Closing the underside of a toy's switch module keeps small fingers off its live strips and joints. The opening is a slot shape 71 x 21 mm with a ledge 1.2 mm deep, in an ABS body, and must stay closed for good. A ridge 0.3 mm high runs round the ledge, to melt in an ultrasonic weld. Measured from the opening's middle, sockets 10.4 mm across pass out through the cover at x = ±28, and two solder pins of 1.2 mm stand at x = ±2.2, y = -5, with tips 1.3 mm inside the body's rim that need 1 mm of free depth for solder. The brass strips stay 1.6 mm inside the rim, and the next module lies 3.6 mm outside it. The yearly need is 50,000, for indoor use by children.

Closing it for good calls for a weld all round, and that decides the material: ABS joins best to the ABS body. A moulded plate 1.2 mm thick fills the ledge and ends flush with the rim, and 0.2 mm of play all round lets it drop in before welding.

Flat, that plate would leave only 0.1 mm under the pins, too little for solder. A thicker body would solve this but cost material over the whole module. Instead, a local blister goes down 0.9 mm, which gives the pins their 1 mm. Its hollow is 10 x 5 mm, enough for both joints, and its floor keeps the 1.2 mm wall. Outside it uses 0.9 of the 3.6 mm to the next module. The sides slope by 10 degrees and leave the mould easily.

Two 11 mm holes clear the sockets by 0.3 mm all round, so the cover never bears on them while it sinks in the weld. The strips stay 0.4 mm above its inner face.

The part in build123d (millimetres):

```python
"""Switch cover. Origin on its outer face."""

from build123d import *

PITCH = 28  # stud to stud
SOCKET_D = 10.4
SOCKET_WAY = SOCKET_D + 0.6  # hole in a cover
SKIRT_T, COVER_T, LEDGE, COVER_PLAY = 1.8, 1.2, 0.8, 0.2
SWITCH_L = 73
SWITCH_W = 23
SWITCH_Y = -5  # the slide switch's pins, from the opening's middle
BLISTER_L, BLISTER_W, BLISTER_H = 10, 5, 0.9  # in the cover: welded home, it leaves 1 mm under the pins for their solder


def switch_outline(inset=0.0):
    with BuildSketch() as outline:
        SlotOverall(SWITCH_L - 2 * inset, SWITCH_W - 2 * inset)
    return outline.sketch


with BuildPart() as cover:
    with BuildSketch():
        add(switch_outline(SKIRT_T - LEDGE + COVER_PLAY))
        with GridLocations(2 * PITCH, 0, 2, 1):
            Circle(SOCKET_WAY / 2, mode=Mode.SUBTRACT)
    extrude(amount=COVER_T)
    with BuildSketch():  # blister under the switch's pins
        with Locations((0, SWITCH_Y)):
            SlotOverall(BLISTER_L + 2 * COVER_T, BLISTER_W + 2 * COVER_T)
    extrude(amount=-BLISTER_H, taper=10)
    with BuildSketch(Plane.XY.offset(COVER_T)):
        with Locations((0, SWITCH_Y)):
            SlotOverall(BLISTER_L, BLISTER_W)
    extrude(amount=-BLISTER_H, taper=10, mode=Mode.SUBTRACT)

result = cover.part
```
